The drill's spindle has a Morse 2 socket to DIN 228, and the chuck has a B16 seat to DIN 238. The arbor joins them.

Datum: the spindle's nose, which is the gauge line of the socket, 17.780 mm in diameter. A slot for a standard drift crosses the spindle, so the shank's tang must reach 75 mm in. The chuck's gauge diameter is 15.733 mm and its seat takes 24 mm. Chuck and nose must not touch, yet every millimetre between them is lost from the height under the drill.

The thrust is 1,000 N toward the spindle. Torque is 11.4 N m, and twice that when the motor peaks. Runout shows directly in the hole. Owners knock the arbor out to use taper-shank drills. One per machine, so 10,000 a year.

The two standards fix both ends. What I choose is the piece between them, the steel and how it is finished.

The chuck's back sits 13 mm below the nose. In that space lies a short neck of 14.2 mm with 0.8 mm fillets. It is thinner than the ends of both tapers beside it, so a grinding wheel can run off each. At the peak of 22.8 N m the neck sees 16 x 22,800 / (π x 14.2³) = 41 MPa in shear.

C45 is turned from bar and the 6.3 mm tang is milled. Induction hardening guards the tapers and tang against repeated knocking out. Both tapers are then ground between the same centres, and this is what keeps the runout low; the centre holes stay in the ends.

The part in OpenSCAD (millimetres):

```openscad
// Arbor. Morse 2 with tang to B16. Origin: the Morse gauge line.

$fn = 96;

eps = 0.01;
LEAD_IN = 0.5;
CENTRE_HOLE = 4;
CENTRE_DEPTH = CENTRE_HOLE / 2 / tan(30);
MT2_D = 17.78;
MT2_DEPTH = 75;
MT2_OUT = 5;
MT2_TANG = 6.3;
MT2_TANG_FROM = 60;
// B16, DIN 238
B16_D = 15.733;
B16_L = 24;
B16_OUT = 4;
TAPER = 0.05;
PAD_Z = 42;
NOSE_Z = PAD_Z + 524;
ARBOR_NECK = 14.2;
ARBOR_NECK_R = 0.8;
TANG_D = 13.5;
TANG_R = 6;
TANG_ROOT = 59.5;
TANG_EDGE = 2;
CHUCK_Z = NOSE_Z - 13;

back = CHUCK_Z - NOSE_Z;

function arc(centre, r, from, to, steps = 24) =
    [for (i = [0:steps]) let (a = from + (to - from) * i / steps)
        centre + r * [cos(a), sin(a)]];

// A centre hole that opens at z = 0 and narrows upwards.
module centre_hole() {
    translate([0, 0, -eps])
        cylinder(h = CENTRE_DEPTH + eps,
                 r1 = CENTRE_HOLE / 2 * (CENTRE_DEPTH + eps) / CENTRE_DEPTH, r2 = 0);
}

// A box between limits; its edges along x are rounded.
module block(xs, ys, zs, r) {
    translate([xs[0], 0, 0])
        rotate([90, 0, 90])
            linear_extrude(xs[1] - xs[0])
                offset(r = r) offset(delta = -r)
                    translate([ys[0], zs[0]])
                        square([ys[1] - ys[0], zs[1] - zs[0]]);
}

// From the B16 end to the tang.
module arbor_profile() {
    tang_r = TANG_D / 2;
    neck_x = ARBOR_NECK / 2 + ARBOR_NECK_R;
    nose = [for (z = [LEAD_IN - B16_L, B16_OUT]) [(B16_D + TAPER * z) / 2, back + z]];
    shank = [for (z = [-MT2_OUT, MT2_TANG_FROM]) [(MT2_D - TAPER * z) / 2, z]];
    polygon(concat(
        [[0, back - B16_L], [nose[0][0] - LEAD_IN, back - B16_L]],
        nose,
        arc([neck_x, back + B16_OUT + ARBOR_NECK_R], ARBOR_NECK_R, 270, 180),
        arc([neck_x, -MT2_OUT - ARBOR_NECK_R], ARBOR_NECK_R, 180, 90),
        shank,
        [[tang_r, MT2_TANG_FROM],
         [tang_r, MT2_DEPTH - TANG_EDGE],
         [tang_r - TANG_EDGE, MT2_DEPTH],
         [0, MT2_DEPTH]]
    ));
}

module arbor() {
    difference() {
        rotate_extrude() arbor_profile();
        translate([0, 0, MT2_DEPTH]) mirror([0, 0, 1]) centre_hole();
        translate([0, 0, back - B16_L]) centre_hole();
        for (side = [0, 1])
            mirror([0, side, 0])
                block([-MT2_D / 2, MT2_D / 2], [MT2_TANG / 2, MT2_D],
                      [TANG_ROOT, MT2_DEPTH + 2 * TANG_R], TANG_R);
    }
}

arbor();
```
